In a scotch-yoke valve actuator, two piston arms pass the shaft on opposite sides and run in opposite directions, 40 mm each. At the start of a stroke they press toward the shaft. This part keeps them off it, and also guides the shaft's upper end.

Heights are from the cylinder's axis, in mm:

- shaft, diameter 19.96, turning 92°;
- yoke's upper face at 8, turning with the shaft;
- housing seat, diameter 26.5, ending at 37.2, open toward the cylinder;
- flat aluminium tracks on both arms, each 13.2 from the shaft's axis, from 8.4 to about 23.5 high;
- force from each arm up to 2.4 kN, with 180 Nm at the stem.

Friction here costs output torque directly. There is grease from assembly only, damp is possible, and the range is -20 to +80 °C. We build 8,000 actuators a year.

Since the arms move opposite ways, a loose round sleeve between them rolls like a pinion between two racks. The tracks don't slide on it, and no position of the sleeve can block an arm. The bore does slide on the shaft under load: about 0.1 kN flattens the sleeve by its 0.14 mm of play there, and the rest of the 2.4 kN goes through the wall to the shaft. Sleeve and shaft turn the same way, but at the start of a stroke, where the load is greatest, the arms move about 0.7 mm for each degree of the shaft, and that turns the sleeve by about 3°. So the bore rubs over about 2° for each degree of the shaft, and that friction counts against the output torque.

It is acetal, which runs on the shaft with little grease, turned from tube. The outside is 26.25 mm. That leaves 0.1 mm to each track, and 0.25 mm in the housing seat. The seat play is needed: acetal outgrows the aluminium by 0.14 mm at 80 °C, and swells with damp as well.

The bore is 20.1 mm, a running fit on the shaft, and the wall about 3 mm. One piece, 28.8 mm long, does both jobs: its lower part rolls between the arms, and its top sits in the housing and steadies the shaft. It has 0.2 mm of play at each end. A slim 30° lead-in at the foot of the bore and bevels elsewhere ease assembly.

The line contact with the tracks and the wear of the bore are the points to test for life.

The model, in FreeCAD:

```python
"""Support bush. The piston arms roll on it, and its top is the shaft's upper bearing."""

from math import radians, tan

import FreeCAD as App
import Part
from FreeCAD import Vector

EDGE, SMALL_EDGE = 0.5, 0.3  # edge breaks and lead-ins
LEAD_ANGLE = 30
BUSH_SEAT, BUSH_SEAT_TOP = 26.5, 37.2
SHAFT = 20
SHOULDER_TOP = -21
HUB = 23
YOKE_THICK = 16
BUSH_PLAY = 0.25  # in its seat: the acetal swells with damp, and outgrows the body by 0.14 at 80 C
SLEEVE, SLEEVE_PLAY, SLEEVE_END_PLAY = BUSH_SEAT - BUSH_PLAY, 0.1, 0.2
SLEEVE_END = YOKE_THICK / 2 + SLEEVE_END_PLAY


def slope(angle):
    return tan(radians(angle))


def half_section(points):
    """The closed outline of a turned shape."""
    corners = [Vector(x, 0, z) for x, z in points]
    return Part.Face(Part.makePolygon(corners + corners[:1]))


SLEEVES = {
    "Support bush": (SHAFT + SLEEVE_PLAY, SLEEVE_END, BUSH_SEAT_TOP - SLEEVE_END_PLAY),
    "Shaft roller": (HUB + SLEEVE_PLAY, SHOULDER_TOP, -SLEEVE_END),
}


def sleeve(bore, low, high):
    inner, outer = bore / 2, SLEEVE / 2
    outline = [
        (inner + EDGE, low), (outer - SMALL_EDGE, low), (outer, low + SMALL_EDGE), (outer, high - SMALL_EDGE), (outer - SMALL_EDGE, high),
        (inner + EDGE, high), (inner, high - EDGE), (inner, low + EDGE / slope(LEAD_ANGLE)),
    ]
    return half_section(outline).revolve(Vector(0, 0, 0), Vector(0, 0, 1), 360)


result = sleeve(*SLEEVES["Support bush"])
Part.show(result)
```
